- Closed end of a hydraulic cylinder, between its barrel and the cross tube it swings on.
- Datum: cross tube axis, with distances along the cylinder. The tube is 41.275 mm outside.
- Barrel: 63.5 mm outside, 50 mm bore, starting at 64 mm with its end bevelled 30°.
- The piston, 49.8 mm across, must stop at 68 mm. Its rod end sticks out 26 mm towards the tube, with a nut 37 mm across corners.
- Oil enters from a boss at 41 mm, 14 mm to one side of the axis, through a 5 mm passage.
- Loads at 250 bar: 49 kN end load, and 31 kN from the piston on its stop.
- Five per grapple, 300 a year.

One turned piece of S355 bar can be end wall, piston stop and weld backing together. The rod's nut needs somewhere to go, so a recess 40 mm across and 36 mm deep clears it by 1.5 mm all round and the rod end by 10 mm. The rim left round it stops the piston, at about 50 MPa.

Between the recess and the saddle for the cross tube there is 11 mm of solid steel.

The barrel joint carries the full 49 kN over 1,203 mm², or 41 MPa, if it is welded through the wall. So the cap is bevelled 30° to match the barrel, and a 52 mm step holds the two apart by a 2 mm root gap and backs the weld. A 49.9 mm spigot centres the bore.

The oilway is drilled radially through the side at 41 mm and enters the recess near its floor, so oil still gets in with the piston on its stop.

The part in CadQuery (millimetres):

```python
"""Cap. z = 0 is the cross tube's axis. The piston stops on its spigot, with the nut in the recess. A step holds the barrel off by the weld's root gap."""

from math import radians, sqrt, tan
import cadquery as cq

EYE_D = 41.275
TUBE_L = 104
BARREL_D = 63.5
BORE = 50
CAP_FOOT, CAP_SEAM, CAP_CHAMFER = 12, 64, 8
WELD_LAND, WELD_GAP, WELD_FLANK = 1, 2, 30  # the girth weld's groove is filled through the wall, onto the cap
WELD_ROOT_D = BORE + 2 * WELD_LAND
WELD_BEVEL = (BARREL_D - WELD_ROOT_D) / 2 * tan(radians(WELD_FLANK))
CAP_SPIGOT, CAP_RECESS_D, CAP_RECESS_L, PILOT_D = 4, 40, 36, 49.9
PORT_X, PORT_Y = 41, 14
OILWAY_D = 5


def half_section(*steps):
    """The half section of a round piece about z, from its corners as (diameter, z)."""
    return cq.Workplane("XZ").polyline([(d / 2, z) for d, z in steps]).close()


def drilled(mouth, way, d, depth):
    """What a drill takes out from the mouth along the way."""
    return cq.Workplane(cq.Plane(origin=mouth, normal=way)).circle(d / 2).extrude(depth)


def saddle(z):
    """The room of a cross tube that lies along y at that height."""
    return cq.Workplane("XZ", origin=(0, 0, z)).circle(EYE_D / 2).extrude(TUBE_L / 2, both=True)


CAP_END = CAP_SEAM + CAP_SPIGOT
CAP_PORT = cq.Vector(-sqrt((BARREL_D / 2) ** 2 - PORT_Y ** 2), PORT_Y, 0)
CAP_PORT_DRILL = (BARREL_D - CAP_RECESS_D) / 2 + 2

floor, root = CAP_END - CAP_RECESS_L, CAP_SEAM - WELD_GAP
cap = (
    half_section((0, CAP_FOOT), (BARREL_D - 2 * CAP_CHAMFER, CAP_FOOT), (BARREL_D, CAP_FOOT + CAP_CHAMFER), (BARREL_D, root - WELD_BEVEL), (WELD_ROOT_D, root), (WELD_ROOT_D, CAP_SEAM),
                 (PILOT_D, CAP_SEAM), (PILOT_D, CAP_END - 0.5), (PILOT_D - 1, CAP_END), (CAP_RECESS_D, CAP_END), (CAP_RECESS_D, floor), (0, floor))
    .revolve(360, (0, 0), (0, 1))
    .cut(saddle(0))
    .cut(drilled(CAP_PORT + cq.Vector(0, 0, PORT_X), CAP_PORT * -1, OILWAY_D, CAP_PORT_DRILL))
)

result = cap
```
